A motor pod on our drone grips the end of its arm between a lower cradle, which belongs to the pod, and an upper half. Please design the upper half.

Take the tube's end as zero, on the tube's axis, with inboard negative.
- Tube: 25 mm outside, with a 5 mm hole through its 1 mm top wall at −14 mm.
- Cradle: runs inboard to −38 mm. Its joint faces lie 0.4 mm below the tube's axis.
- Threaded M3 points in the cradle: at −5.5 and −22.5 mm, 17 mm to each side.
- The pod's housing begins 1.3 mm outboard of zero.

The rotor lifts with 55 N at zero and twists the pod with up to 1.6 N m about the vertical. The pod must never turn round the tube or slide off it. It has to come off for repair, in wet outdoor use. Yearly need: 240 pieces.

Clamping must come from the screws, so the cap may not touch the cradle. Its joint faces lie 0.4 mm above the tube's axis, which leaves a gap of 0.8 mm to close.

I sinter it in PA12. The half sleeve, screw bosses and an inward peg then come out as one piece without tooling.

The sleeve runs from −38 to +1 mm, with a 25 mm bore and a 3 mm wall. A bead at the inboard end and a rib at each screw pair raise the outside from 31 to 33 mm.

At −14 mm a 4.6 mm peg reaches 2 mm inward, through the tube's 1 mm wall. If the grip slips, the peg stops the pod from turning or sliding off.

Four bosses, 8.5 mm across, take M3 cap screws in 3.4 mm holes. The heads seat 6 mm above the axis and end flush with the bosses at 9 mm.

The model, in FreeCAD:

```python
"""Pod cap."""

import FreeCAD as App
import Part
from FreeCAD import Vector

M3_CLEAR = 3.4
HEAD_ROOM, BOSS_D = 6.2, 8
SLIT = 0.8
TUBE_WALL = 1
PEG_D = 4.6
ARM_D = 25
SLEEVE_D = 31
SLEEVE_FROM = -38
CAP_TO = 1
POD_PEG_X = -14
SLEEVE_BEAD = 3
CLAMP_SCREWS = [(x, y) for x in (-22.5, -5.5) for y in (-17, 17)]
CLAMP_BOSS_TOP = 9
CLAMP_SEAT = 6


def rod(start, end, d):
    """A round boss or hole between two points."""
    way = Vector(*start) - Vector(*end)
    return Part.makeCylinder(d / 2, way.Length, Vector(*end), way)


def posts(places, z0, z1, d):
    """A pattern of upright bosses or holes."""
    return [
        Part.makeCylinder(d / 2, abs(z1 - z0), Vector(x, y, min(z0, z1)))
        for x, y in places
    ]


def arm_pegs(*places):
    return posts([(x, 0) for x in places], ARM_D / 2 - 2 * TUBE_WALL, ARM_D / 2 + 1, PEG_D)


part = rod((SLEEVE_FROM, 0, 0), (CAP_TO, 0, 0), SLEEVE_D)
bosses = [rod((SLEEVE_FROM, 0, 0), (SLEEVE_FROM + SLEEVE_BEAD, 0, 0), SLEEVE_D + 2)]
for x in sorted({x for x, _ in CLAMP_SCREWS}):
    bosses.append(rod((x - 3, 0, 0), (x + 3, 0, 0), SLEEVE_D + 2))
bosses += posts(CLAMP_SCREWS, 0, CLAMP_BOSS_TOP, BOSS_D + 0.5)
part = part.multiFuse(bosses).removeSplitter()
part = part.common(Part.makeBox(60, 60, 30, Vector(-50, -30, SLIT / 2)))
part = part.cut(rod((SLEEVE_FROM, 0, 0), (CAP_TO, 0, 0), ARM_D))
part = part.multiFuse(arm_pegs(POD_PEG_X)).removeSplitter()
for hole in posts(CLAMP_SCREWS, 0, CLAMP_SEAT, M3_CLEAR):
    part = part.cut(hole)
for hole in posts(CLAMP_SCREWS, CLAMP_SEAT, SLEEVE_D, HEAD_ROOM):
    part = part.cut(hole)

result = part.removeSplitter()
Part.show(result)
```
